An underwater gripper has two jaws, closed by one rod that slides along its axis. This is the port jaw. Datum: gripper axis x 0, pivots z 0, z ahead, jaws shut.

- Pivot: a 5 mm shoulder screw at x 10, in a fork 18.4 mm high.
- Rod: a 5 mm pin on the axis, at z -26 when shut and -12.5 when open. Two acetal shoes on it, 8 x 11 x 3.2 mm, lie outside the rod's 11.2 mm wide end and drive this jaw. The other jaw's tail lies within that end.
- Swing 22°; tips at z 92. The rod needs 1.5 mm of spare travel past shut.
- The other jaw's tip has a tooth, 3.6 mm thick, that crosses the axis by 5 mm.
- This jaw's share of the rod's pull: 300 N. Wanted at the tip: 97 N at a 25 mm gap.
- Sea water, stones; ten a year.

The pin runs straight while the jaw swings, so the tail has a slot. Its ends follow from the pin's place when shut and when open, which sets it 27° to the rod. That gives most force when shut: without friction 200 N at the tip, 124 N at a 25 mm gap and 68 N wide open.

Two tails of 3.2 mm, 11.6 mm apart, straddle the rod's end and load the jaw evenly. The slot runs 1.5 mm further back, so the jaws meet before the shoes reach its end. When shut the shoes press with 300/sin 27° = 660 N. The tail therefore widens to a heel beside the slot's front end, and the slot's corners have a 3 mm radius. I estimate 156 to 180 MPa there, still to be tested, against a yield of 240.

From z 46 a 4 mm gap makes two prongs, and the tooth passes between them. The inner face is hollowed for round objects. It is milled from both sides in 6061, with the gaps between the tails and between the prongs cut in from the edges, and hard anodised against stones.

CAD program (FreeCAD, mm):

```python
"""Port jaw, lying flat: x is the brief's x, y is the brief's z, and z is the height from the jaw's middle."""

import math
import FreeCAD as App
import Part
from FreeCAD import Vector

SIDES = (1, -1)
PIVOT_X = 10
PIVOT_D = 5
JAW_HIGH = 18
JAW_BOSS_R = 6.5
JAW_TIP = 92
OVERTRAVEL = 1.5  # left to the rod when the tips meet, so that the jaws take its whole pull
PIN_SHUT = -26
STROKE = 13.5
JAW_SWING = 22
JAW_HOLLOW = (13, 50)
OUTER_TAIL = 3.2
SHOE, SHOE_R, TAIL_WALLS, TAIL_R = (8, 11), 3, (3.5, 4, 4), 6  # a shoe on the pin slides in each tail, whose walls are: inboard, outboard, end
TAIL_HEEL = (21, -14)  # the outboard wall widens to this corner, beside the slot's front end
PRONG_GAP, PRONG_FROM, TAPER_FROM, TAPER_ANGLE = 4, 46, 52, 4


def polar(radius, angle):
    return radius * math.cos(math.radians(angle)), radius * math.sin(math.radians(angle))


def in_jaw(x, z, angle):
    """Where a point of the gripper lies on the port jaw, when that stands open by angle."""
    c, s = polar(1, angle)
    return PIVOT_X + (x - PIVOT_X) * c - z * s, (x - PIVOT_X) * s + z * c


SLOT_SHUT, SLOT_OPEN = (0, PIN_SHUT), in_jaw(0, PIN_SHUT + STROKE, JAW_SWING)
SLOT_LONG = math.dist(SLOT_SHUT, SLOT_OPEN)
SLOT_ANGLE = math.degrees(math.atan2(SLOT_OPEN[0], SLOT_OPEN[1] - PIN_SHUT))  # to the rod, when shut


def outline(points):
    """A closed face through points; a third number is the radius of the arc that ends there, positive clockwise."""
    edges = []
    for a, b in zip(points, [*points[1:], points[0]]):
        long = math.dist(a[:2], b[:2])
        if long > 1e-6:
            start, end = Vector(*a[:2], 0), Vector(*b[:2], 0)
            if len(b) > 2:
                sagitta = math.copysign(abs(b[2]) - math.sqrt(b[2] ** 2 - (long / 2) ** 2), b[2])
                left = Vector(start.y - end.y, end.x - start.x, 0) / long
                edges.append(Part.Arc(start, (start + end) * 0.5 + left * sagitta, end).toShape())
            else:
                edges.append(Part.LineSegment(start, end).toShape())
    return Part.Face(Part.Wire(edges))


def extrude_both(face, amount):
    """The face, extruded by amount each way along z."""
    return face.translated(Vector(0, 0, -amount)).extrude(Vector(0, 0, 2 * amount))


def upright_edges(shape):
    return [e for e in shape.Edges if e.BoundBox.ZLength > 1]


def along_slot(along, outboard=0.0):
    """A place on the shut port jaw, from where the pin stands in its slot."""
    shut = App.Placement(Vector(*SLOT_SHUT, 0), App.Rotation(Vector(0, 0, 1), -SLOT_ANGLE))
    return shut * App.Placement(Vector(outboard, along, 0), App.Rotation())


def jaw_solids():
    """The finger, the finger with its tail, and the slot for the shoe, drawn in plan as (x, z) of the shut port jaw."""
    (wide, long), (inboard, outboard, end_wall), slope = SHOE, TAIL_WALLS, math.tan(math.radians(SLOT_ANGLE))
    corners = [tuple(along_slot(-OVERTRAVEL - long / 2 - end_wall, across).Base)[:2] for across in (-wide / 2 - inboard, wide / 2 + outboard)]
    (x0, z0), inner_x = corners[0], PIVOT_X - JAW_BOSS_R
    sides = [(PIVOT_X + JAW_BOSS_R, 0), (24, 50, -150), (5, JAW_TIP, -62), (0, JAW_TIP), (0, JAW_TIP - 9), (*JAW_HOLLOW, 48), (inner_x, 13, 80)]

    finger = extrude_both(outline([*sides, (inner_x, 0), (PIVOT_X + JAW_BOSS_R, 0, -JAW_BOSS_R)]), JAW_HIGH / 2)

    whole = extrude_both(outline([*sides, (inner_x, z0 + (inner_x - x0) / slope), *corners, TAIL_HEEL]), JAW_HIGH / 2)
    whole = whole.makeFillet(TAIL_R, [e for e in upright_edges(whole) if e.CenterOfMass.y < 1])

    slot_wide, slot_long = wide + 0.1, SLOT_LONG + OVERTRAVEL + long
    slot = Part.makeBox(slot_wide, slot_long, 2 * JAW_HIGH, Vector(-slot_wide / 2, -slot_long / 2, -JAW_HIGH))
    slot = slot.makeFillet(SHOE_R, upright_edges(slot))
    slot = slot.transformed(along_slot((SLOT_LONG - OVERTRAVEL) / 2).toMatrix())
    return finger, whole, slot


finger, whole, slot = jaw_solids()

tail_gap = JAW_HIGH - 2 * OUTER_TAIL
part = whole.cut(Part.makeBox(60, 60, tail_gap, Vector(PIVOT_X - 60, -60, -tail_gap / 2)))
part = part.cut(Part.makeBox(60, 60, tail_gap, Vector(PIVOT_X, -JAW_BOSS_R - 60, -tail_gap / 2)))
part = part.fuse(finger).removeSplitter()
part = part.cut(slot)
part = part.cut(Part.makeCylinder((PIVOT_D + 0.05) / 2, JAW_HIGH, Vector(PIVOT_X, 0, -JAW_HIGH / 2)))

for k in SIDES:
    along, up = polar(1, TAPER_ANGLE)
    (y0, z0), (y1, z1) = [(TAPER_FROM + d * along, k * (JAW_HIGH / 2 - d * up)) for d in (-10, 60)]
    wedge = Part.makePolygon([
        Vector(-40, y0, z0),
        Vector(-40, y1, z1),
        Vector(-40, y1, k * JAW_HIGH),
        Vector(-40, y0, k * JAW_HIGH),
        Vector(-40, y0, z0),
    ])
    part = part.cut(Part.Face(wedge).extrude(Vector(80, 0, 0)))

part = part.cut(Part.makeBox(80, 60, PRONG_GAP, Vector(-40, PRONG_FROM, -PRONG_GAP / 2)))

result = part.removeSplitter()
Part.show(result)
```
